- Holds two air regulators at the edge of a tray on a robot's forearm.
- Datum: the tray's underside, at the middle of a tab that is 204 mm wide, 4 mm thick and hangs 36 mm down. Positions are across and up.
- The tab has M5 clearance holes at (−5, −22), (92, −22), (−82, −14) and (24, −14).
- Regulators: 0.3 kg each, centres at (−48, −32) and (58, −32). Each has two M5 screws: one 34 mm below its centre, one 34 mm to the left and 18 mm up.
- Room for one more small unit on two M5 screws 70 mm apart, 86 mm above the datum.
- Shaken with the arm. 400 a year.

The regulators' lower screws lie 66 mm below the tray, but the tab ends at 36. A flat plate on the tab reaches them, and needs no bend.

It is cut by laser from 4 mm 5052 sheet, 204 mm wide like the tab and 208 mm high, with 8 mm corners. It reaches 96 mm down, past the regulators' lower screws, and 112 mm up, which makes room for the spare unit.

All eight holes are 5.5 mm and cut in the same pass. Two screws hold the plate to the tab alone. The regulators' upper screws pass through plate and tab together, so they add two more fixings without extra holes. Nuts go behind, since 4 mm of soft sheet is a poor thread for parts that shake. The weight of 0.6 kg hardly loads it.

CAD program (CadQuery, mm):

```python
"""Valve plate. The origin is the middle of its back, 8 mm above the tray's underside; y looks up, z away from the tab."""

import cadquery as cq

VALVE_PLATE = (204, 208, 4)
VALVE_PLATE_SCREWS, REGULATORS = [(-5, -30), (92, -30)], [(-48, -40), (58, -40)]
REGULATOR_SCREWS = [(0, -34), (-34, 18)]
REGULATOR_HOLES = [(x + dx, y + dy) for x, y in REGULATORS for dx, dy in REGULATOR_SCREWS] + [(x, 78) for x in (-35, 35)]

result = (
    cq.Workplane("XY")
    .box(*VALVE_PLATE, centered=(True, True, False))
    .edges("|Z")
    .fillet(8)
    .faces(">Z")
    .workplane(origin=(0, 0, VALVE_PLATE[2]))
    .pushPoints(VALVE_PLATE_SCREWS + REGULATOR_HOLES)
    .hole(5.5)
)
```
